The neck joins a robot's two-eyed head to the lantern cage below, and roofs the cage. Origin: mast's axis at the cage's rim; front −y.

- Cage: 132 across, with a spigot 129 across and 5 high. Two lugs, x ±6, y ±54 to ±64, rise to z 14, with cross holes for 2.9 mm screws at z 9. Two fins, 3 thick, run out to 89 from the axis, 35° behind +x and −x; their tops are level with the rim and need cover.
- Lamp holder: a 92 mm flange against the roof's underside, screws at (0,±27).
- Eyes: flat undersides fall from z 30 at x ±3.5 to z 0.5 at x ±88, and lie 2.5 higher behind y −5. Screw bosses at (±36,±36).
- Leads: a two-pole plug, under 10 mm across, passes into each eye at (±24,4). All leads join under the roof and end in an 8 mm barrel plug at (11.7,55.3).

People lift the robot by its eyes with 300 N, or shove them with 100 N. Rain and sun. 30 a year.

Sloping seats, a closed roof and a hidden room for leads in one piece point to powder printing. PA12 is tough in all directions, which the lift needs; paint covers it against the sun.

The body is a 138 mm disc that overhangs the cage's rim by 3 mm, so drips fall outside. A 129.4 mm recess fits over the spigot. The top is cut to the eyes' undersides and forms a gable, shut against rain.

The eyes' four screws go in from below, outside the lamp's flange. Each carries 75 N of the lift, and at least 6 mm of nylon lies above its head. Two cross screws pass the load to the cage's lugs, 150 N each.

Between roof and lamp holder lies a room of 62 x 34 mm, about 12 high, where the leads are joined. A pipe with a 10 mm bore leads from it into each eye, and a side channel runs to the barrel plug.

The model, in build123d:

```python
"""Neck. Caps the cage; its gabled top is shut against the rain, and carries the two eyes.

Here z counts from the floor: the cage's rim lies at 612.
"""

from build123d import *

GAP = 0.2  # round printed pieces
FIN_ANGLE = 35
CAGE_R = 66
CAGE_TOP = 612
FIN_REACH = 89
SPIGOT_H, NECK_R, NECK_SCREW_Z = 5, 69, 621
EYE_WAY, PLUG_WAY_D, EYE_PIPE_D = (24, 4), 10, 13  # a two-pole plug passes
CONDUIT = (11.7, 55.3)
JACK_D = 8
JACK_L = 16
CORE_FLANGE = 92
CORE_SCREWS = [(0, 27), (0, -27)]
EYE_CORNERS = [((3.5, 703), 22), ((3.5, 642), 18), ((88, 612.5), 14), ((105.5, 629), 10), ((100, 686.5), 12)]  # with radii
EYE_FRONT = -117
EYE_STEP = -5
EYE_BACK = 90
EYE_WALL = 2.5
EYE_LIP = 2
EYE_SCREWS = [(36, -36), (36, 36)]


def across(y):
    """An upright plane at y that faces forward; its x and y are the robot's x and z."""
    return Plane.XZ.offset(-y)


def both_sides(half):
    return half + [(-x, y) for x, y in half[::-1] if x]


def block(x, y, z):
    """A box between pairs of limits."""
    return Solid.make_box(abs(x[1] - x[0]), abs(y[1] - y[0]), abs(z[1] - z[0]), Plane((min(x), min(y), min(z))))


def rods(points, d, low, high, plane=Plane.XY):
    """Round bars square to a plane, for bosses and holes."""
    return [Solid.make_cylinder(d / 2, high - low, Plane(plane.from_local_coords((x, y, low)), plane.x_dir, plane.z_dir)) for x, y in points]


def rounded(corners, radius=0):
    """A flat polygon; radius is one for all corners, or a list."""
    if sum(a[0] * b[1] - a[1] * b[0] for a, b in zip(corners, corners[1:] + corners[:1])) < 0:
        corners, radius = corners[::-1], radius[::-1] if isinstance(radius, list) else radius
    face = Face(Wire.make_polygon(corners))
    for corner, r in zip(corners, radius if isinstance(radius, list) else [radius] * len(corners)):
        if r:
            face = face.fillet_2d(r, [min(face.vertices(), key=lambda v: (Vector(v) - Vector(corner)).length)])
    return face


def inset(corners, by):
    """The corners of a counter-clockwise polygon whose sides have moved in."""
    normals = [Vector(a[1] - b[1], b[0] - a[0]).normalized() for a, b in zip(corners, corners[1:] + corners[:1])]
    moved = [Vector(c) + (m + n) * (by / (1 + m.dot(n))) for c, m, n in zip(corners, normals[-1:] + normals, normals)]
    return [(p.X, p.Y) for p in moved]


def drilled(low, thickness, *patterns):
    """Through holes in a level plate, from (points, diameter) pairs."""
    return [rod for points, d in patterns for rod in rods(points, d, low, low + thickness)]


def fins(width, reach, low, high):
    """The two arms that cover the tops of the cage's fins."""
    return [block((CAGE_R - 1, reach), (-width / 2, width / 2), (low, high)).rotate(Axis.Z, a) for a in (FIN_ANGLE, 180 - FIN_ANGLE)]


def neck_lugs(gap=0):
    return [block((-6 - gap, 6 + gap), (s * (CAGE_R - 12 - gap), s * (CAGE_R - 2 + gap)), (CAGE_TOP - 2, NECK_SCREW_Z + 5 + gap)) for s in (1, -1)]


def eye_outline(depth, y):
    corners, radii = zip(*EYE_CORNERS)
    return across(y) * rounded(inset(list(corners), depth), [r - depth for r in radii])


def eye_body(depth=0):
    """The left eye's two barrels, or what lies a depth under their skin."""
    front = Solid.extrude(eye_outline(depth, EYE_FRONT + EYE_LIP), (0, EYE_STEP - depth - EYE_FRONT - EYE_LIP, 0))
    return front + Solid.extrude(eye_outline(depth + EYE_WALL, EYE_STEP - 5), (0, EYE_BACK - depth - EYE_STEP + 5, 0))


EYE_SCREW_SEAT = CAGE_TOP + 11
NECK_ROOM = 629

ceiling, top = CAGE_TOP + SPIGOT_H + GAP, 640
screws = both_sides(EYE_SCREWS)
with BuildPart() as neck:
    add(rods([(0, 0)], 2 * NECK_R, CAGE_TOP, top) + fins(8, FIN_REACH + 2, CAGE_TOP, CAGE_TOP + 4))
    for x in (7, -12):
        extrude(Plane.YZ.offset(x) * rounded([(4 - NECK_R, CAGE_TOP), (-8 - NECK_R, CAGE_TOP), (-NECK_R, top - 2), (4 - NECK_R, top - 2)]), amount=5)
    add([eye_body(), eye_body().mirror(Plane.YZ)], mode=Mode.SUBTRACT)
    add(rods(both_sides([EYE_WAY]), EYE_PIPE_D, ceiling, top + 2))  # a pipe stands up into each eye
    with BuildSketch(Plane((0, EYE_WAY[1], ceiling))):  # the head's leads are joined in here
        RectangleRounded(2 * EYE_WAY[0] + 14, 34, 6)
    extrude(amount=NECK_ROOM - ceiling, mode=Mode.SUBTRACT)
    way = (CONDUIT[0] - 5, CONDUIT[0] + 5)
    add(block(way, (EYE_WAY[1], CORE_FLANGE / 2 - 2), (ceiling, NECK_ROOM)), mode=Mode.SUBTRACT)
    add(block(way, (EYE_WAY[1], CONDUIT[1] + 5), (ceiling + JACK_L / 2, NECK_ROOM + 5)), mode=Mode.SUBTRACT)
    add(rods([CONDUIT], JACK_D + GAP, ceiling, NECK_ROOM), mode=Mode.SUBTRACT)
    add(rods([(0, 0)], 2 * (CAGE_R - 1.5 + GAP), CAGE_TOP, ceiling) + neck_lugs(GAP), mode=Mode.SUBTRACT)
    add(rods([(0, NECK_SCREW_Z)], 3.3, -80, 80, Plane.XZ), mode=Mode.SUBTRACT)
    for s in (1, -1):
        add(rods([(0, NECK_SCREW_Z)], 6.5, 0, 10, Plane((0, s * (NECK_R - 1), 0), (-s, 0, 0), (0, s, 0))), mode=Mode.SUBTRACT)
    add(drilled(CAGE_TOP, 40, (screws, 3.3), (both_sides([EYE_WAY]), PLUG_WAY_D)) + rods(screws, 6.5, CAGE_TOP, EYE_SCREW_SEAT) + rods(CORE_SCREWS, 2.3, ceiling, ceiling + 12), mode=Mode.SUBTRACT)

result = neck.part
```
